A cleaning robot looks for panel edges with sensors held out in front. This part joins one sensor's arm to the hood.

- Datum: the hood's upright front face, and the level underside of the arm.
- Hood: two M5 screws, 40 mm apart, 19 mm below the arm.
- Midway between them the sensor's lead passes, with its 10 mm plug already fitted.
- Arm: 54 mm wide, lies on top; two M4 screws on the centre line, 20 and 34 mm from the hood.
- The sensor's housing begins 89 mm from the hood.
- Load: 0.2 kg at 118 mm from the hood, shaken at 3 g, is 0.7 N m.
- Rain and spray.
- 400 a year.

One upright and one level face call for an angle. It is cut by laser from 4 mm 5052, bent once and powder coated. At 0.7 N m the 54 mm wide ledge sees about 5 MPa, so the thickness is there to keep the sensor steady.

The back is 64 mm wide and 30 high, enough to frame both M5 holes. The ledge reaches 44 mm from the hood, 10 mm past the outer arm screw, and narrows to the arm's 54 mm. The arm's screws go into pressed-in M4 nuts, so the arm comes off from above.

The lead's hole is 11 mm, so the plug passes whole. Its edge lies only 5.5 mm from the bend, where bending would pull it out of round, so it is drilled afterwards.

The model, in FreeCAD:

```python
"""Sensor foot. The back lies on y = 0, the top is z = 0."""

import math
import FreeCAD as App
import Part
from FreeCAD import Vector

HEAVY = 4
CLEAR = {3: 3.4, 4: 4.5, 5: 5.5, 6: 6.6, 10: 10.5}
CLINCH = {4: (5.4, 7.9, 2), 5: (6.4, 8.7, 2), 6: (8.7, 11, 4)}  # hole, body, height
M8_PLUG = (10, 32)
HOOD_HALF = 140
SENSOR_TOP = 219
SENSOR_W = 54
FOOT_W, FOOT_SCREWS, FOOT_SCREW_Z, FOOT_BOLT_Y, LEAD_HOLE = 64, 40, 196, (-160, -174), M8_PLUG[0] + 1
X, Y, Z = Vector(1, 0, 0), Vector(0, 1, 0), Vector(0, 0, 1)


def tan(a):
    return math.tan(math.radians(a))


def back(t, angle=90, radius=None):
    """From a bend's outer corner back to where it starts."""
    return (t + (radius or t)) * tan(abs(angle) / 2)


def sheet(outline, thickness, rounds=()):
    """A flat of sheet; rounds: (corner's number, radius)."""
    points = [Vector(*p) for p in outline]
    flat = Part.Face(Part.makePolygon(points + points[:1])).extrude(thickness)
    for k, r in rounds:
        middle = points[k] + thickness * 0.5
        corner = [e for e in flat.Edges if e.CenterOfMass.distanceToPoint(middle) < 0.01]
        flat = flat.makeFillet(r, corner)
    return flat


def pierce(shape, spots, way, d, reach=12):
    """Holes through a wall."""
    return shape.cut([Part.makeCylinder(d / 2, reach, Vector(*p) - way * (reach / 2), way) for p in spots])


def both(w):
    return (-w / 2, w / 2)


x, z = FOOT_W / 2, FOOT_SCREW_Z - SENSOR_TOP + HEAVY
w = SENSOR_W / 2
b = back(HEAVY)

wall = sheet([(-x, 0, z - 11), (x, 0, z - 11), (x, 0, -b), (-x, 0, -b)], Y * -HEAVY, [(0, 4), (1, 4)])

end = Part.Face(Part.makePolygon([
    Vector(-x, 0, -b), Vector(x, 0, -b), Vector(x, -HEAVY, -b), Vector(-x, -HEAVY, -b), Vector(-x, 0, -b),
]))
bend = end.revolve(Vector(0, -b, -b), X, 90)

outline = [(-x, 0), (x, 0), (x, 4), (w, 4), (w, 36), (-w, 36), (-w, 4), (-x, 4)]
flange = sheet([(u, -b - v, 0) for u, v in outline], Z * -HEAVY, [(2, 2), (4, 3), (5, 3), (7, 2)])

part = wall.multiFuse([bend, flange]).removeSplitter()
part = pierce(part, [(u, 0, z) for u in both(FOOT_SCREWS)], Y, CLEAR[5])
part = pierce(part, [(0, 0, z)], Y, LEAD_HOLE)
part = pierce(part, [(0, y + HOOD_HALF, 0) for y in FOOT_BOLT_Y], Z, CLINCH[4][0])

result = part
Part.show(result)
```
